- The part is the main insulating wall of a sealed high-voltage switch: 4.5 kV peaks between its two ends.
- Datum: the upper face of the lower metal ring, which is 73.4 mm inside and 88 mm outside.
- Upper end: a flat copper terminal, 80 mm outside, with its underside 16.6 mm above the datum. Both ends are brazed gas-tight with 0.05 mm foil.
- Bore: it centres two inner parts of 71.8 mm diameter.
- Outside, metal tabs pass 14.1 mm above the datum from radius 42 mm outward; keep 1.5 mm off them. Screw heads hang down to 11.1 mm above the datum, outside radius 50 mm.
- Surface path from end to end: at least 33 mm.
- No clamp load; dry cabinet air outside, nitrogen inside.
- 3,000 pieces a year.

Only 16.5 mm of height remains between the braze foils, half the surface path asked for. The wall therefore needs ribs. Three of them, 89 mm across on an 80 mm body, add 3 x 2 x 4.5 = 27 mm. The radii take back about 4.6 mm, which leaves over 38 mm.

Each rib is 2 mm thick with 2 mm gaps, and its edges and roots are rounded to 0.9 mm, which suits a brittle material and takes glaze evenly. The ribs sit toward the lower end: the top one ends 12 mm up, about 2 mm under the tabs.

Alumina insulates, holds gas and can be metallised for brazing. The blank is pressed isostatically, machined before firing, then ground on the end faces and in the 72 mm bore, which gives the inner parts 0.2 mm play. The wall is 4 mm, with 0.3 mm chamfers at the ends.

CAD program (build123d, mm):

```python
"""Insulator. Its lower end face lies on z = 0, one braze foil (0.05) above the brief's datum."""

from build123d import *

CERAMIC_D = 80
BORE_D = 72
INSULATOR_H = 16.5
CERAMIC_CHAMFER = 0.3
RIBS, RIB_D, RIB_T, RIB_PITCH, RIB_FIRST, RIB_R = 3, 89, 2, 4, 3, 0.9  # 38 of creepage
UP = (Align.CENTER, Align.CENTER, Align.MIN)


def ring(outside, bore, height, edge=0):
    with BuildPart() as part:
        with BuildSketch():
            Circle(outside / 2)
            if bore:
                Circle(bore / 2, mode=Mode.SUBTRACT)
        extrude(amount=height)
        if edge:
            chamfer(part.edges().filter_by(GeomType.CIRCLE), edge)
    return part.part


with BuildPart() as part:
    add(ring(CERAMIC_D, BORE_D, INSULATOR_H, CERAMIC_CHAMFER))
    with Locations([(0, 0, RIB_FIRST + k * RIB_PITCH - RIB_T / 2) for k in range(RIBS)]):
        Cylinder(RIB_D / 2, RIB_T, align=UP)
    fillet(part.edges().filter_by(GeomType.CIRCLE).filter_by_position(Axis.Z, 1, INSULATOR_H - 1)
           .filter_by(lambda edge: edge.radius > BORE_D / 2 + 1), RIB_R)
    Hole(BORE_D / 2)

result = part.part
```
